This part ties a bed actuator to the bed's rear pin, which is 12 mm in diameter, lies level and passes through a bracket of 25 x 8 mm flat bar with a round end. Measured forward from the pin's axis, the gear housing offers a 32 H7 bore from 14.5 mm on, with two level 6 mm cross holes at 26 mm whose centres lie 16 mm above and below the bore's axis; a 32 mm thrust bearing has its rear face at 33.1 mm and may be touched only on its outer ring, whose face begins at 26.8 mm diameter and stands 0.5 mm proud of the seal, and a turning screw end, nut and washer up to 20 mm across reach back from it to 19 mm. The bearing pushes back with 6,000 N and the housing pulls forward with 4,000 N, the joint must keep out splashes (IP54) without play at the bearing, and 20,000 are needed a year.

Push arrives from the bearing, pull from the housing, so the shank needs a rim for one and a lock for the other. I die-cast it in A380 along its axis: slot and nut pocket then come from the die, and only fits are machined.

The shank is turned to 31.96 mm. Its rim touches the bearing outside 26.8 mm, with 6,000 N / 189 mm² = 32 MPa. Two milled grooves take 6 mm pins through the housing's holes; each carries 2,000 N on 38 mm², 53 MPa. They lie 0.04 mm behind the holes, so the pins draw the rim against a bearing of full width. But a bearing of normal class may be 0.12 mm narrower, which by itself leaves 0.12 - 0.04 = 0.08 mm of play. So each joint is gauged at assembly with its rim pushed home, and shim rings of 22 x 32 x 0.1 mm go between bearing and rim until the grooves again lie behind the holes. With the narrowest bearing, one ring leaves 0.1 - 0.08 = 0.02 mm of draw, and no play. The rings clear the turning washer by 1 mm all round.

The 22.6 mm pocket clears the nut and ends at 18 mm, leaving a 4 mm floor before the fork slot. That slot is 8.2 mm wide and 14 mm deep from the pin, 1.5 mm more than the bracket's round end. A groove near the shank's root holds a 28 x 2 O-ring.

The model, in CadQuery:

```python
"""Rear clevis."""

import math
import cadquery as cq

PIN_HOLE, FORK_SLOT = 12.1, 8.2  # the fork takes a 12 mm clevis pin and an 8 mm bed bracket
FORK_DEPTH = 14  # from the pin to the slot's root: room for a bracket of 25 x 8 flat with a round end
DRAFT = 1
REAR_SEAT = 32
REAR_SHOULDER = 49
LOCK_X = 26
LOCK_D = 6
LOCK_DRAW = 0.04  # the clevis's grooves lie this far behind the holes, so that the pins spring its rim against the bearing; shim rings make up a narrow one
LEAD_IN = 0.5
THRUST_W = 15.9
FORK_END_R = 8
CLEVIS_D, CLEVIS_FLATS, CLEVIS_TIP, CLEVIS_SHANK = 31, 27, -13.5, 14
CLEVIS_END, CLEVIS_FIT, CLEVIS_POCKET, CLEVIS_FLOOR = REAR_SHOULDER - THRUST_W, REAR_SEAT - 0.04, 22.6, 18
SHANK_GROOVE = (28.6, 17, 19.7)


def lean(length, angle=DRAFT):
    return abs(length) * math.tan(math.radians(angle))


def peg(z, d, length, draft):
    """A round boss or hole that starts d wide at z and narrows upwards by its draft."""
    cone = cq.Solid.makeCone(d / 2, d / 2 - lean(length, draft), length, cq.Vector(0, 0, z), cq.Vector(0, 0, 1))
    return cq.Workplane(obj=cone)


def fork_head(d, length):
    """The round head of a fork from z = 0 up, with its domed end."""
    return peg(0, d, length, DRAFT).faces(">Z").edges().fillet(FORK_END_R)


def fork_slot(root):
    """The slot for the bed's bracket, cast with draft from z = root up."""
    half, mouth = FORK_SLOT / 2, FORK_SLOT / 2 + lean(40)
    return (
        cq.Workplane("YZ")
        .polyline([(-half, root), (half, root), (mouth, root + 40), (-mouth, root + 40)])
        .close()
        .extrude(CLEVIS_D, both=True)
        .faces("<Z")
        .edges("|X")
        .fillet(1.2)
    )


def cored_pocket(z, d, depth):
    return peg(z, d, depth, 2).faces(">Z").edges().fillet(1)


def rear_clevis_body(shank):
    """z = 0 is the root of the shank; the fork points to +z."""
    length, flat = CLEVIS_SHANK - CLEVIS_TIP, CLEVIS_FLATS / 2
    top = flat - lean(length + 1)
    flats = (
        cq.Workplane("YZ")
        .polyline([(-flat, 0), (flat, 0), (top, length + 1), (-top, length + 1)])
        .close()
        .extrude(CLEVIS_D, both=True)
    )
    return (
        fork_head(CLEVIS_D, length)
        .intersect(flats)
        .union(shank)
        .cut(cored_pocket(CLEVIS_SHANK - CLEVIS_END - 1, CLEVIS_POCKET, CLEVIS_END + 1 - CLEVIS_FLOOR))
        .cut(fork_slot(CLEVIS_SHANK - FORK_DEPTH))
    )


shank, end, (floor, rear, front) = CLEVIS_FIT / 2, CLEVIS_SHANK - CLEVIS_END, SHANK_GROOVE
rim = [(0, end + 0.6), (13, end + 0.6), (13, end)]  # bears on the thrust bearing's outer ring only
groove = [(r, CLEVIS_SHANK - x) for r, x in ((shank, front), (floor / 2, front), (floor / 2, rear), (shank, rear))]
turned_shank = (
    cq.Workplane("XZ")
    .polyline([*rim, (shank - LEAD_IN, end), (shank, end + LEAD_IN), *groove, (shank, 0), (0, 0)])
    .close()
    .revolve(360, (0, 0, 0), (0, 1, 0))
)
pin_hole = cq.Workplane("XZ").center(0, CLEVIS_SHANK).circle(PIN_HOLE / 2).extrude(CLEVIS_D, both=True)
lock_z = CLEVIS_SHANK - LOCK_X + LOCK_DRAW
lock_grooves = (  # grooves for the lock pins
    cq.Workplane("XZ")
    .pushPoints([(REAR_SEAT / 2, lock_z), (-REAR_SEAT / 2, lock_z)])
    .circle(LOCK_D / 2)
    .extrude(CLEVIS_D / 2, both=True)
)

result = rear_clevis_body(turned_shank).cut(pin_hole).cut(lock_grooves)
```
